Inside a swimming robot's dry bay, 60 mm wide and open below, this part locates a 100 g battery and clamps the circuit board above it. Take the centre of the battery's top face as datum, y forward. The battery is 37 x 72 x 19 mm with rounded long edges; foam pads on the hatch push it up. The board's lower face is 8.9 mm above the datum. M2.5 threads in the hull, above the board's upper face at 10.5 mm, stand at (±21.5, ±41).

Plugs hang from the board to about the battery's top at (-22, 0) and (22, 13), and fingers must reach them once the battery is out. A receiver of 6 x 28 x 14 mm needs a wall to be glued to on the right, centred at y -22. The battery's lead leaves at the rear end. Ten a year; the robot may be turned over.

The battery comes in from below, so the tray is an upside-down box that holds it from above and by its corners. The skirt reaches 13 mm down, is 1.2 mm thick and leaves 0.5 mm round the pack; the foam takes up the height.

Four posts, 9.6 mm tall, press the board against the hull, so the same four M2.5 x 16 screws hold both. A 3 mm bar at each end joins a pair of posts.

Between the bars I cut both sides away round the plugs, 53 mm long on the left and 35 mm on the right, where the wall behind must stay for the receiver. That leaves a spine 12 mm wide, and a small rib along it restores some stiffness. A 14 mm gap in each end lets the lead out and a finger in.

PA12 powder printing makes the open box and its posts in one piece, without supports to break away.

CAD program (build123d, mm):

```python
"""Tray. Holds the battery from above and by its corners; its four posts clamp the board. With the battery lifted out, its sides are open to the plugs.
Drawn in the robot's coordinates, z up: the datum, the centre of the battery's top face, lies at (0, 209, 23.5)."""

from build123d import *

SIDES = (-1, 1)  # left, right
LOW = (Align.CENTER, Align.CENTER, Align.MIN)
HIGH = (Align.CENTER, Align.CENTER, Align.MAX)
THIN_WALL = 1.2
CLEAR_D = 2.9
BOSS_D = 7.5
LID_WEB = 2.5
BATTERY = (37, 72, 19)
BATTERY_Y = 209
PAD_FITTED = 2
BATTERY_Z = LID_WEB + PAD_FITTED
TRAY_T, TRAY_PLAY, TRAY_DEPTH, TRAY_SEAT_Z, TRAY_SPINE_W = 1.2, 0.5, 13, 22.8, 12
TRAY_OPENINGS = {-1: (183, 236), 1: (201, 236)}  # from y to y: finger room round the lid's plug and the receiver's
TRAY_Z = BATTERY_Z + BATTERY[2]
BOARD = (52, 130, 1.6)
BOARD_Z = 34
BOARD_SCREW_X, BOARD_SCREW_Y = 21.5, 41
BOARD_SCREWS = [(s * BOARD_SCREW_X, BATTERY_Y + t * BOARD_SCREW_Y) for s in SIDES for t in SIDES]


def slab(x, y, z, mode=Mode.ADD):
    """A box between these pairs of limits."""
    with Locations((sum(x) / 2, sum(y) / 2, sum(z) / 2)):
        Box(abs(x[1] - x[0]), abs(y[1] - y[0]), abs(z[1] - z[0]), mode=mode)


width, length = (size + 2 * TRAY_PLAY for size in BATTERY[:2])
with BuildPart() as tray:
    with BuildSketch(Plane.XY.offset(TRAY_Z - TRAY_DEPTH)):
        with Locations((0, BATTERY_Y)):
            RectangleRounded(width + 2 * TRAY_T, length + 2 * TRAY_T, 2)
    extrude(amount=TRAY_DEPTH + TRAY_T)
    with Locations((0, BATTERY_Y, TRAY_SEAT_Z)), GridLocations(0, 2 * BOARD_SCREW_Y, 1, 2):
        Box(2 * BOARD_SCREW_X + BOSS_D, BOSS_D, 3, align=LOW)
    slab((-width / 2, width / 2), (BATTERY_Y - BOARD_SCREW_Y, BATTERY_Y + BOARD_SCREW_Y), (TRAY_Z, TRAY_Z + TRAY_T))
    with Locations(*[(x, y, TRAY_SEAT_Z) for x, y in BOARD_SCREWS]):
        Cylinder(2.8, BOARD_Z - BOARD[2] - TRAY_SEAT_Z, align=LOW)
        Cylinder(CLEAR_D / 2, BOARD_Z, align=LOW, mode=Mode.SUBTRACT)
    with Locations((0, BATTERY_Y, TRAY_Z)):
        Box(width, length, TRAY_DEPTH, align=HIGH, mode=Mode.SUBTRACT)
        Box(14, length + 2 * TRAY_T, TRAY_DEPTH, align=HIGH, mode=Mode.SUBTRACT)  # for the battery's lead and a finger
    for side, ends in TRAY_OPENINGS.items():
        with BuildSketch():
            with Locations((side * (TRAY_SPINE_W + width) / 2, sum(ends) / 2)):
                RectangleRounded(width, ends[1] - ends[0], 4)
        extrude(amount=BOARD_Z, mode=Mode.SUBTRACT)
    slab((-THIN_WALL, THIN_WALL), (BATTERY_Y - BOARD_SCREW_Y, BATTERY_Y + BOARD_SCREW_Y), (TRAY_Z, TRAY_Z + TRAY_T + 2.5))  # stiffens the spine

result = tray.part
```
